This plate closes the top of a small drone's frame and carries its battery housing. Datum: the aircraft's centre, on the plate's underside, with +y toward the tail.

Four arm roots, 12 mm wide, lie under it on the diagonals. M3 bolts pass through at (±15.25, ±15.25) and (±31.8, ±31.8). At full thrust each arm pushes up with 29 N at its outer bolt. The housing is screwed down from above with M3 at (±32.5, ±14), and nobody can hold a nut underneath. A battery latch, 14 mm wide, runs from y = 15.7 to 45 just above the plate, and its free end must dip about 2 mm below the plate's top face. A flat cable sleeve, 18 × 5 mm, passes through at x = −31.5, long side along y.

The cover leaves x = ±39 and y = −66 to 45, but from y = −43 it tapers at 45° to x = ±16 at the nose. Every gram counts. Outdoor use; 3,000 a year.

The loads are small, so the plate can be thin: 1.5 mm of 7075-T6, 75 × 93 mm, tapered toward the nose. Routing from sheet needs no tooling, and black anodising protects it outdoors.

Nuts that cannot be held must stay put by themselves, so four 4.2 mm holes take knurled M3 press nuts from below. 7075-T6 is hard for aluminium, about 150 HB, so the nuts must be of hardened stainless steel for the knurl to bite. The eight bolt holes are 3.2 mm.

A notch, 24 mm wide, runs in from the tail to y = 19. It gives the latch room to dip, with 5 mm free on each side. The sleeve gets a slot of its own size, which leaves 3.5 mm of metal to the plate's edge. A 20 mm round window and a 26 × 24 mm one near the nose save about 4 g.

The part in CadQuery (millimetres):

```python
"""Top plate."""

import math
import cadquery as cq

M3_CLEAR = 3.2
ARM_ANGLES = (135, 45, 315, 225)  # rotors 1 to 4
ARM_CORNER_R = 2
STACK_PITCH = 30.5  # standard square of flight stacks
BOLT_U = 45
PLATE_T, PLATE_CORNER_R = 1.5, 5
TOP_PLATE = (37.5, 41, 74, -52, 10)  # half width, tail, diagonal, nose, corner radius
PLATE_WINDOW_D, NOSE_WINDOW, NOSE_WINDOW_Y, TAIL_NOTCH = 20, (26, 24), -34, (24, 22)
LOOM_X = -31.5
LOOM_SLOT = (18, 5)
BAY_SCREWS = [(x, y) for x in (-32.5, 32.5) for y in (-14, 14)]
PRESS_NUT_HOLE = 4.2


def polar(radius, degrees):
    angle = math.radians(degrees)
    return radius * math.cos(angle), radius * math.sin(angle)


def both_sides(half):
    return [*half, *[(-x, y) for x, y in reversed(half)]]


def plan(sizes, thickness):
    """The body's outline: square at the tail, tapered at the nose."""
    half, tail, diagonal, nose, radius = sizes
    points = both_sides([(diagonal + nose, nose), (half, half - diagonal), (half, tail)])
    return cq.Workplane("XY").polyline(points).close().extrude(thickness).edges("|Z").fillet(radius)


def rounded_window(width, height, y):
    return (
        cq.Workplane("XY", origin=(0, y, 0))
        .rect(width, height)
        .extrude(PLATE_T)
        .edges("|Z")
        .fillet(PLATE_CORNER_R)
    )


STACK = [(x * STACK_PITCH / 2, y * STACK_PITCH / 2) for x in (-1, 1) for y in (-1, 1)]
ARM_BOLTS = [polar(BOLT_U, a) for a in ARM_ANGLES]

notch_half, tail = TOP_PLATE[1] and TAIL_NOTCH[0] / 2, TOP_PLATE[1]
plate = (
    plan(TOP_PLATE, PLATE_T)
    # the pack's latch dips into this notch
    .cut(rounded_window(TAIL_NOTCH[0], 2 * TAIL_NOTCH[1], tail))
    .edges("|Z")
    .edges(cq.selectors.BoxSelector((-notch_half - 1, tail - 1, -1), (notch_half + 1, tail + 1, PLATE_T + 1)))
    .fillet(ARM_CORNER_R)
    .cut(rounded_window(*NOSE_WINDOW, NOSE_WINDOW_Y))
)

result = (
    plate.faces(">Z")
    .workplane(origin=(0, 0, 0))
    .hole(PLATE_WINDOW_D)
    .pushPoints([(LOOM_X, 0)])
    .slot2D(*LOOM_SLOT, 90)
    .cutThruAll()
    .pushPoints(STACK + ARM_BOLTS)
    .hole(M3_CLEAR)
    .pushPoints(BAY_SCREWS)
    .hole(PRESS_NUT_HOLE)
)
```
